A hand-moved arm shows its status by a glowing band that must be seen from both sides of one link. The link is an aluminium channel; heights count from its outer face. Its floor, 1.8 mm thick, has a round-ended slot of 16.3 × 153.3 mm, with a 0.8 mm chamfer outside. A cover lies from 8 to 9.5 mm, with a round-ended opening of 12.8 × 149.8 mm on the same centre. Two LED strips, 130 mm long, 4 mm high and 1.1 mm thick, are to be stuck to the part's long sides inside the channel, facing inward, and wires pass along above them, under the cover; the channel is 28 mm wide, but at the middle of its length two posts for the cover's screws narrow it to 21.2 mm. The part carries no load but must not rattle or fall out. Indoor use, 300 pieces a year.

Light enters at the long sides and must leave at both faces, so the part is one translucent body that runs through the whole link. I print it in resin, which scatters the light, and which needs no mould at 300 a year.

It has three steps. The front, 16 mm wide, fills the floor's slot with 0.15 mm to spare on each side and ends at the foot of the slot's chamfer. The middle, 18.4 mm wide and 6 mm high, is trapped between floor and cover, so it cannot fall out. The gap there is 6.2 mm. If the middle filled it exactly, a print that came out 0.1 mm high would keep the cover from closing, and one 0.1 mm low would be loose and rattle. So I leave 0.2 mm under the cover, and before the cover goes on, a dot of silicone in the corner between middle and floor at each round end fixes the middle to the floor. The silicone is a neutral-cure one, which doesn't corrode the strips. The middle's straight sides take the 4 mm strips. Set 0.2 mm above the floor, these leave 2 mm under the cover for the wires, which cannot pass beside them: between the posts only 0.3 mm is left there. The back, 12.5 mm wide, comes through the cover and ends flush with it.

The centre is open, 10.5 mm wide, which saves resin and weight. What remains is a glowing loop: 2.75 mm wide in front, with a 1.5 mm chamfer on its inner edge, and 1 mm wide at the back.

The model, in CadQuery:

```python
"""Light guide."""

import cadquery as cq

UPPER_L = 220
UPPER_T = 8
UPPER_HUB = 14
UPPER_FLOOR = 1.8
LIGHT_PITCH = 137
LIGHT_BORE = 10.5
LIGHT_FRONT = 16
LIGHT_FLANGE = 18.4
LIGHT_BACK = 12.5
LIGHT_EDGE = 0.8
LIGHT_ROOM = 0.2  # under the cover, for a print that comes out high; silicone at the round ends holds the middle to the floor
COVER_T = 1.5


def light_slot(w, z=0):
    return cq.Workplane("XY", origin=(0, UPPER_L / 2, z)).slot2D(LIGHT_PITCH + w, w, 90)


guide = (
    light_slot(LIGHT_FRONT, LIGHT_EDGE)
    .extrude(UPPER_FLOOR - LIGHT_EDGE)
    .union(light_slot(LIGHT_FLANGE, UPPER_FLOOR).extrude(UPPER_T - LIGHT_ROOM - UPPER_FLOOR))
    .union(light_slot(LIGHT_BACK, UPPER_FLOOR).extrude(UPPER_T + COVER_T - UPPER_FLOOR))
    .cut(light_slot(LIGHT_BORE).extrude(UPPER_HUB))
)
bore_edges = guide.faces("<Z").val().innerWires()[0].Edges()
guide = guide.newObject(bore_edges).chamfer(1.5)

result = guide
```
